- Protects the strain gauges under a prosthetic foot's toe beam. It must not stiffen the beam, whose bending is the signal.
- Origin: rear end of the beam's underside on its centre line; x forward, in mm.
- The beam is 48 wide.
- Gauges, 6 × 3 × 0.3, at x = 63, 10 to each side; their wires go up through the beam at x = 38.
- M2.5 threads at x = 38, 14 to each side.
- A keel 11 wide grows from nothing at x = 56 to 3 deep at x = 76.
- Room below the beam: 5.
- It meets scuffs and knocks inside a foot shell. Five a year.

A cover fixed at both ends would bridge the gauges and share the beam's load. This one is held only by the two screws at its rear, and its front end just lies against the beam.

It is a shallow PA12 tray, printed, from x = 34 to 74, so it covers gauges and wires. At 46 mm it stays 1 mm inside each edge of the beam. It is 3.5 mm deep, with 2 mm side walls and a 1.3 mm skin, which leaves 2.2 mm of room for the gauges.

From about x = 71 on, the keel would touch that skin, so a notch from x = 69, 11.8 mm wide, lets it through with 0.4 mm a side. The screws clamp a 2 mm foot in round bosses, and their heads sit below the surface. The outer edges have a 1 mm chamfer, so they don't snag on the shell.

CAD program (CadQuery, mm):

```python
"""Toe skid, drawn upside down: z = 0 is the beam's underside, and z points away from the beam."""

import cadquery as cq

SIDES = (-1, 1)
CLEAR = {2: 2.2, 2.5: 2.9, 3: 3.4, 4: 4.5, 5: 5.5, 6: 6.6, 10: 10.5}
KEEL_HALF = 5.5
TOE_COVER_HALF = 23
SKID_T = 3.5
TOE_SKID = (34, 74)
TOE_SKID_SCREWS = [(38, side * 14) for side in SIDES]


def oblong(x0, y0, x1, y1, r, height):
    """A block that stands on z = 0, with rounded upright edges."""
    return (
        cq.Workplane("XY", origin=(x0, y0, 0))
        .box(x1 - x0, y1 - y0, height, centered=False)
        .edges("|Z")
        .fillet(r)
    )


span = TOE_SKID
half = TOE_COVER_HALF
screws = TOE_SKID_SCREWS
notch = KEEL_HALF + 0.4

skid = oblong(span[0], -half, span[1], half, 2, SKID_T).faces(">Z").edges().chamfer(1)
skid = skid.cut(oblong(span[0] + 2, 2 - half, span[1] - 2, half - 2, 1, SKID_T - 1.3))
skid = skid.union(cq.Workplane("XY").pushPoints(screws).circle(7.6 / 2).extrude(SKID_T - 1))
skid = (
    skid.faces(">Z")
    .workplane(origin=(0, 0, SKID_T))
    .pushPoints(screws)
    .cboreHole(CLEAR[2.5], 5.2, SKID_T - 2)
)
skid = skid.cut(oblong(span[1] - 5, -notch, span[1] + 5, notch, 1, SKID_T))

result = skid
```
